- One side of the square ring at the heart of a slope mower's frame. Four equal sides make the ring, 800 a year.
- Datum: the mower's centre on the ground.
- The ring's outer corners lie 368 mm from the centre, on the diagonals, where webs from the four legs meet it.
- A flat top plate lies on it at z = 415 mm. Floor plates meet its underside at z = 390 mm.
- A curved panel comes within 269.5 mm of the centre, opposite the middle of each side.
- Each leg stands 134 mm beyond its corner. The mower's whole weight on one wheel puts 180 N m on a corner, bending it upward. A kerb knock bends it with 430 N m.
- The frame is welded, then coated; rain and clippings reach it.

Top and floor plates leave exactly 25 mm of height, so a 25 × 25 mm square tube fills it and gives both plates a flat seat to weld to.

The corner's 180 N m splits between two sides: 180 / √2 = 127 N m in each. With a 2 mm wall and rounded corners the section modulus is about 1,190 mm³, so the stress is 107 MPa. S235 carries that without help. A kerb knock would take the tube alone to about 255 MPa, so there it needs the top and floor plates, which are welded on as flanges.

Both ends are sawn at 45°. The side measures 520 mm outside and 470 mm inside, and four of them close into a ring without end caps. Its outer face is 260 mm from the centre, 9.5 mm inside the curved panel.

Once welded, the tube is shut, so it gets a 6 mm vent for welding and coating. The vent sits at mid length and mid height of the inner side, where bending stress is near zero. Its lower edge is 7.5 mm above the tube's inner floor, so rain that got in through an open vent would stand there and rust the tube from inside. A 6 mm rubber push-in plug therefore shuts each vent, once the frame is coated and the tube is dry inside.

CAD program (CadQuery, mm):

```python
"""Ring tube. The origin is the middle of the tube, 247.5 mm from the mower's centre and 402.5 mm above the ground; +y points to the centre, z up."""

import cadquery as cq

RING = 260
RING_TUBE = 25
RING_WALL = 2
VENT = 6

LENGTH = RING + RING_TUBE      # half the raw tube, before the mitres
MITRE = RING - RING_TUBE / 2   # the mitres cross the tube's axis here

bore = (
    cq.Workplane("YZ")
    .rect(RING_TUBE - 2 * RING_WALL, RING_TUBE - 2 * RING_WALL)
    .extrude(LENGTH, both=True)
    .edges("|X")
    .fillet(RING_WALL)
)
mitred = (
    cq.Workplane("XY")
    .polyline([
        (-MITRE - RING_TUBE, -RING_TUBE),
        (MITRE + RING_TUBE, -RING_TUBE),
        (MITRE - RING_TUBE, RING_TUBE),
        (-MITRE + RING_TUBE, RING_TUBE),
    ])
    .close()
    .extrude(RING_TUBE, both=True)
)
# vent for welding and coating; a push-in plug shuts it afterwards
vent = (
    cq.Workplane("XZ", origin=(0, RING_TUBE / 2, 0))
    .circle(VENT / 2)
    .extrude(1.5 * RING_WALL, both=True)
)

tube = (
    cq.Workplane("YZ")
    .rect(RING_TUBE, RING_TUBE)
    .extrude(LENGTH, both=True)
    .edges("|X")
    .fillet(2 * RING_WALL)
    .cut(bore)
    .intersect(mitred)
    .cut(vent)
)

result = tube
```
